- Closes the air joint between a robot vacuum's floor inlet and its lift-out dust bin.
- Datum: the centre of the inlet slot, on the flat face that the seal is glued to.
- The slot in that face: 4.5 x 55 mm, corners of 2 mm. The passage must not be narrowed.
- The bin's nozzle comes down from above and stops 2.8 mm over the face. Its foot is a frame that starts 0.25 mm outside the slot's edge and is about 2 mm wide.
- The bin may sit 0.3 mm off to any side. As the parts give, the gap can grow by up to 1 mm.
- Screw heads limit the room to 9 mm from the centre across the slot and 34 mm along it.
- Suction of up to 400 Pa; dust; the bin goes in and out about once a day.
- The bin's latches are light, so the seal must push back with no more than 4 N. They have 0.1 mm of play, by which the bin rises when it is let go.
- 200,000 a year.

With the latches' play, the gap varies from 2.8 to 2.8 + 0.1 + 1 = 3.9 mm, so the seal must be soft and thicker than the widest gap. At 4 mm it is squeezed by 30% at the start and still by 0.1 / 4 = 2.5% when everything has given, which only just keeps the joint shut; a 3 mm seal would leak.

The material is a soft closed-cell EPDM sponge. Air can't pass through its cells, and it takes at most 14 kPa at 25%. The nozzle's foot covers some 250 mm², so at 25% it pushes back with at most 250 x 0.014 = 3.5 N. The force grows about in step with the squeeze: at 30%, with the bin pressed right down, it is up to some 3.5 x 30 / 25 = 4.2 N, which the hand bears. Once the bin has risen by the latches' play, the squeeze is 1.1 / 4 = 27.5% and the latches hold up to some 3.5 x 27.5 / 25 = 3.9 N. That is only just within the 4 N, and it falls as the parts give.

The hole equals the slot, 4.5 x 55 mm, and leaves the passage free. The frame is 4.5 mm wide all round, or 13.5 x 64 mm outside. That carries the foot with more than 1.5 mm to spare on the outside when the bin sits off centre, and stays clear of the screw heads. Being wider than it is thick, the frame doesn't tip over under the nozzle.

A flat outline with one hole suits a steel-rule die.

CAD program (build123d, mm):

```python
"""Nozzle seal."""

from build123d import *

SLOT_X, SLOT_L, SLOT_W, SLOT_R = 9, 55, 4.5, 2  # the riser keeps this section up to the bin, so that the fan's 1.3 l/s rises at over 5 m/s
SEAL_T = 4
NOZZLE_SEAL = (0, 4.5)
CUT = Mode.SUBTRACT


def slab(length, width, at=(0, 0), radius=0, turn=0):
    """A rectangle, with round corners if a radius is given."""
    with BuildSketch() as sketch:
        with Locations(at):
            if radius:
                RectangleRounded(length, width, radius, rotation=turn)
            else:
                Rectangle(length, width, rotation=turn)
    return sketch.sketch


def slot_outline(grow):
    return slab(SLOT_W + 2 * grow, SLOT_L + 2 * grow, (SLOT_X, 0), SLOT_R + grow)


with BuildPart() as seal:
    extrude(slot_outline(NOZZLE_SEAL[1]).moved(Pos(-SLOT_X, 0)), SEAL_T)
    extrude(slot_outline(NOZZLE_SEAL[0]).moved(Pos(-SLOT_X, 0)), SEAL_T, mode=CUT)

result = seal.part
```
